Two rubber wipers strip floating oil off our skimmer's turning disc. Design the channel that holds them and leads the oil into a pail beside the tank.

Distances run outward and down from the disc's axis. The disc has 150 mm radius and is 2 mm thick; wipe it from 95 mm out to the edge. The channel's underside starts 18 mm down; the wipers' lips touch the disc about 12 mm higher. The wipers are 60 mm long and clip onto a 1.5 mm edge, 5 mm either side of the disc's middle plane. An upright plate 25 mm behind that plane carries the channel on two M5 screws: 108.5 mm out and 4.3 down, and 151.3 out and 8.8 down. Their heads are on the disc's side. The hood leaves 56 mm in front of the plate. At 165 mm out you pass under its edge, which is 2 mm above the axis. The pail's mouth starts 209 mm out and 60 mm down.

The oil is warm and mixed with alkaline solution. Volume: 150 a year.

Oil has to run away from the disc by itself, so the channel follows the 6° slope of its two screws and falls 15 mm over its 145 mm length. It starts 95 mm from the axis and ends about 239 mm out, some 30 mm inside the pail's mouth.

The section is a U, 50 mm wide and 24 mm high. With its back against the plate, 50 mm puts the disc exactly in the middle and leaves 6 mm to the hood. The height passes under the hood's edge with about 3 mm to spare.

At the upper end a slot 10 mm wide and 60 mm long takes the disc and gives the wipers their edges. It is open toward the axis, because the disc continues there, and ends about 6.5 mm beyond the disc's rim.

The 5.5 mm screw holes go through both sides. Sheet of 1.5 mm suits the wipers' clips. It is laser-cut and bent from stainless 304, which stands the wet oil unpainted.

The model, in OpenSCAD:

```openscad
// Skimmer trough, drawn level. The origin is on the floor's underside at the upper end,
// in the disc's middle plane: 95 mm out and 18 mm down from the disc's axis.
// x runs outward along the channel, which is mounted falling 6 degrees; z is up, and the plate is at -y.

$fn = 96;

CLEAR_5 = 5.5;  // hole for an M5 screw, ISO 273
MESH_T = 1.5;
// trough
width = 50;
height = 24;
length = 145;
slot = 10;
WIPER_L = 60;
TROUGH_SCREWS = [12, 55];
TROUGH_SCREW_H = 15;
eps = 0.01;

// An upright outline with round lower corners about the centres of the bends.
module cup(radius, top) {
    bend = 2 * MESH_T;  // outer radius of the bends
    x = width / 2 - bend;
    hull() {
        for (side = [-1, 1])
            translate([side * x, bend]) circle(radius);
        translate([-x - radius, bend])
            square([2 * (x + radius), top - bend]);
    }
}

// Sheet bent into a channel along x.
module folded() {
    rotate([90, 0, 90])
        linear_extrude(length)
            difference() {
                cup(2 * MESH_T, height);
                cup(MESH_T, height + 1);
            }
}

difference() {
    folded();

    // slot for the wiper
    translate([-eps, -slot / 2, -eps])
        cube([WIPER_L + eps, slot, MESH_T + 2 * eps]);

    // screw holes through both walls
    for (x = TROUGH_SCREWS)
        translate([x, -width / 2 - eps, TROUGH_SCREW_H])
            rotate([-90, 0, 0])
                cylinder(d = CLEAR_5, h = width + 2 * eps);
}
```
